Rear wheel body for a pool cleaner that is pushed along by a water jet; the wheel only has to roll freely, at about 40 rpm under chlorinated water.

Datum: the wheel's axis, with z = 0 at the tyre's inner edge and z positive outward (mm).

- Turns on a fixed stainless pin, Ø8. The pin's Ø13 head has its underside at z 22.2. Beside the pin the tray's wall comes as near as z −3.5, and at the top of the tyre z −2.4.
- Carries a soft TPE tyre, Ø104 outside, 4 thick at the crown, from z 0 to 32, moulded on afterwards.
- Carries a snap-in cap, Ø42, with its underside at z 30.5. Two opposite legs, 9.4 wide, lie at radius 16.9 to 19. Their barbs reach radius 19.75, bear at z 14.65 and end at z 11.65.
- Load: 37 N when the full cleaner stands on the deck.
- 60,000 a year.

PP runs wet on stainless without grease and bonds to a TPE tyre. The body is injection moulded and parted at the crown of the rim, half way across, where the tyre hides the gate.

A 2.5 mm web stands at that plane and carries a 2.5 mm rim. The rim overhangs the web on both sides, so six ribs, 11 deep, brace it inboard, and the walls of six framed pockets brace it outboard.

The sleeve runs from z −3.2 to 22, which leaves about 0.5 of end float. Its bore is 8.24 at the parting plane, z 16, and opens by 0.55° each way, so that both core pins draw.

The cap sits in a Ø42.4 recess. Two windows in the web, 3.7 x 9.6, let its legs through and leave 0.6 of edge for each barb. The nearest inboard ribs stand 30° to either side of each window, clear of the legs.

CAD program (CadQuery, mm):

```python
"""Wheel. A web with a rim, a bearing sleeve, the cap's seat in a six-pointed star, and six framed pockets; z points outward."""

from math import cos, hypot, radians, sin, tan
import cadquery as cq

WALL = 2.5
DRAFT, CORE_DRAFT = 1.0, 0.55
WHEEL_W = 32
RIM_R = 48
CAP_R = 21
SPOKES = 6
SPOKE_W = 13
POCKET_R = 30
FRAME_T = 2
STAR_R = 31
AXLE_D = 8
HUB_IN = -3.2
HUB_OUT = 22
CAP_Z = 30.5
CAP_LEG_R = 19
CAP_LEG_W = 9


def slope(angle):
    return tan(radians(angle))


WHEEL_MID = WHEEL_W / 2
WEB = (WHEEL_MID - WALL / 2, WHEEL_MID + WALL / 2)

bore, edge, lean = AXLE_D / 2 + 0.12, WHEEL_W - 0.5, slope(DRAFT) * WHEEL_MID
inner, outer = (bore + abs(z - WHEEL_MID) * slope(CORE_DRAFT) for z in (HUB_IN, HUB_OUT))
half = radians(180 / SPOKES)
height = edge - 0.3 - WEB[1]
growth = height * slope(DRAFT)


def pocket(inset, grow=0.0):
    """The corners of a pocket on +x, its near end and sides moved outward by grow."""
    near, side = POCKET_R + 1.5 * inset - grow, SPOKE_W / 2 + inset - grow
    corners = [(x, x * tan(half) - side / cos(half)) for x in (near, RIM_R + 8)]
    return [*((x, -y) for x, y in corners), *corners[::-1]]


def star(tip, grow=0.0):
    """The corners of a star, its sides moved outward by grow."""
    root = tip - 8
    side = tip * root * sin(half) / hypot(tip - root * cos(half), root * sin(half))
    scale = 1 + grow / side
    return [
        (scale * (tip - 8 * (k % 2)) * cos(k * half), scale * (tip - 8 * (k % 2)) * sin(k * half))
        for k in range(2 * SPOKES)
    ]


def cavity(bottom, top):
    """A drafted cavity that opens outward from the web."""
    return (
        cq.Workplane("XY", origin=(0, 0, WEB[1]))
        .polyline(bottom).close()
        .workplane(offset=height)
        .polyline(top).close()
        .loft(ruled=True)
    )


def add_around(body, part):
    """Add a part drawn on +x to the body, once in the middle of each pocket."""
    for k in range(SPOKES):
        body = body.union(part.rotate((0, 0, 0), (0, 0, 1), (k + 0.5) * 360 / SPOKES))
    return body


wheel = (
    cq.Workplane("XZ")
    .polyline([
        (bore, WHEEL_MID), (inner, HUB_IN + 0.5), (inner + 0.5, HUB_IN), (6.7, HUB_IN), (7, WEB[0]),
        (RIM_R - 2.5, WEB[0]), (RIM_R - 2.5 + lean, 0.5), (RIM_R - lean, 0.5),
        (RIM_R, WHEEL_MID), (RIM_R - lean, edge), (RIM_R - 2.5 + lean, edge), (RIM_R - 2.5, WEB[1]),
        (CAP_R + 3, WEB[1]), (CAP_R + 3 - lean, edge), (CAP_R + 0.2, edge), (CAP_R + 0.2, CAP_Z),
        (CAP_R - 0.8, CAP_Z), (CAP_R - 0.8 - lean, WEB[1]),
        (7, WEB[1]), (6.85, HUB_OUT), (outer + 0.4, HUB_OUT), (outer, HUB_OUT - 0.4),
    ])
    .close()
    .revolve(360, (0, 0, 0), (0, 1, 0))
)

frame = (
    cq.Workplane("XY", origin=(0, 0, WEB[1]))
    .polyline(pocket(-0.2)).close()
    .extrude(height, taper=DRAFT)
    .cut(cavity(pocket(FRAME_T), pocket(FRAME_T, growth)))
)
# a gusset in each pocket
gusset = cq.Workplane("XY", origin=(RIM_R - 4, 0, WEB[1])).rect(8, 1.8).extrude(10, taper=DRAFT)
frame = frame.union(gusset).intersect(cq.Workplane("XY").circle(RIM_R - 1.25).extrude(WHEEL_W))
wheel = add_around(wheel, frame)

# the star
star_wall = (
    cq.Workplane("XY", origin=(0, 0, WEB[1]))
    .polyline(star(STAR_R)).close()
    .extrude(height, taper=DRAFT)
    .cut(cavity(star(STAR_R - 2.8), star(STAR_R - 2.8, growth)))
    .cut(cq.Workplane("XY").circle(CAP_R + 1).extrude(WHEEL_W))
)
wheel = wheel.union(star_wall)

# ribs on the inner side
narrowing = 2 * 11 * slope(DRAFT)
rib = (
    cq.Workplane("XY", origin=(RIM_R / 2 + 2.2, 0, WEB[0]))
    .rect(RIM_R - 7.5, 1.9)
    .workplane(offset=-11)
    .rect(RIM_R - 7.5 - narrowing, 1.9 - narrowing)
    .loft(ruled=True)
)
wheel = add_around(wheel, rib)

# windows for the cap's legs
windows = (
    cq.Workplane("XY", origin=(0, 0, WEB[0]))
    .pushPoints([(CAP_LEG_R - 1.7, 0), (1.7 - CAP_LEG_R, 0)])
    .rect(3.7, CAP_LEG_W + 0.6)
    .extrude(WALL)
)
result = wheel.cut(windows)
```
